Two upright helium vessels in a compressor, one a buffer and one a charcoal filter, each need a closed top that carries both gas ports. Heights are from the upper end of the vessel's tube.

- Tube: mild steel, 114.3 mm outside, 108.3 mm bore, cut square. One coded welder makes the joint, from outside only.
- A screen lies across the tube 5.5 mm below its end.
- Port bosses: two, 32 mm apart and centred about the axis. Each has a 19.05 mm shoulder, which must sit flat at 28 mm height, and a 15.9 mm sleeve that passes through.
- Pressure: 26 bar in service, no yielding at 39 bar.
- Helium and traces of oil inside; the outside is painted.
- No dedicated tool may cost over £2,000.
- Quantity: 300 a year.

A dished end carries pressure with less bending than a flat lid, and spinning it needs only a former, where pressing would need dies. I use P355 steel, 4.76 mm thick, which is stronger than the tube's and welds to it.

The ports need a flat seat. Their shoulders reach 16 + 9.5 = 25.5 mm from the axis, so the crown is flat over 52 mm and no wider, because the flat is the part that bends most. At 39 bar, held at its edge, it would see 0.75 × 3.9 × 26² / 4.76² = 87 MPa without its holes. But the curved wall round it is no thicker and gives. For an edge free to tilt the figure is 1.24 × 3.9 × 26² / 4.76² = 144 MPa, against a yield of 355 MPa, and even that is no upper limit: the wall leaves the flat level, so both bend together like a wider plate, and it also pulls the flat outward. The two 16 mm holes raise the stress further, so the head needs a proof test.

From the flat, the wall curves through a 46 mm radius and then a 16 mm knuckle into a short straight skirt, flush with the tube.

A turned spigot, 107.7 mm across and 3 mm long, centres the head in the tube and backs the weld, which cannot be reached from inside. It stops 2.5 mm above the screen.

The part in OpenSCAD (millimetres):

```openscad
// Vessel head, upright. z = 0 is the outside of its flat, so the end of the tube lies at z = -28.

$fn = 192;

THIN = 1.52;
PLATE = 4.76;
SPIGOT_H = 3;  // centres the end of a vessel in its shell, and backs the weld
VESSEL_D = 114.3;
VESSEL_WALL = 3;
VESSEL_BORE = VESSEL_D - 2 * VESSEL_WALL;
END_FLAT = 52;
END_KNUCKLE = 16;
END_H = 28;
END_SPIGOT = VESSEL_BORE - 0.6;
BOSS_Y = 16;
BOSS_SPIGOT = 16;
HEAD_HOLES = [for (s = [-1, 1]) [0, s * BOSS_Y]];

slope = 30;  // where the crown meets the knuckle
arc_step = 2;

r = VESSEL_D / 2;
flat = END_FLAT / 2;
crown = (r - flat - END_KNUCKLE * (1 - sin(slope))) / sin(slope);
knuckle_z = crown - (crown - END_KNUCKLE) * cos(slope);
rim = END_H + SPIGOT_H;

function polar(r, angle) = [r * cos(angle), r * sin(angle)];

function reverse(points) = [for (i = [len(points) - 1 : -1 : 0]) points[i]];

// Flat, crown and knuckle of a dished end, at depth t below its outside
function end_arcs(t) = concat(
    [[0, t]],
    [for (a = [-90 : arc_step : slope - 90 - arc_step / 2])
        [flat, crown] + polar(crown - t, a)],
    [for (a = [slope - 90 : arc_step : 0])
        [r - END_KNUCKLE, knuckle_z] + polar(END_KNUCKLE - t, a)]
);

// Holes through a sheet that lies at these places.
module pierce(places, d, t) {
    for (at = places)
        translate(at)
            cylinder(d = d, h = 2 * (t + THIN + 0.5), center = true);
}

difference() {
    mirror([0, 0, 1])
        rotate_extrude()
            polygon(concat(
                end_arcs(0),
                [
                    [r, END_H],
                    [END_SPIGOT / 2, END_H],
                    [END_SPIGOT / 2, rim - 0.5],
                    [END_SPIGOT / 2 - 0.5, rim],
                    [r - PLATE, rim]
                ],
                reverse(end_arcs(PLATE))
            ));
    pierce(HEAD_HOLES, BOSS_SPIGOT, PLATE);
}
```
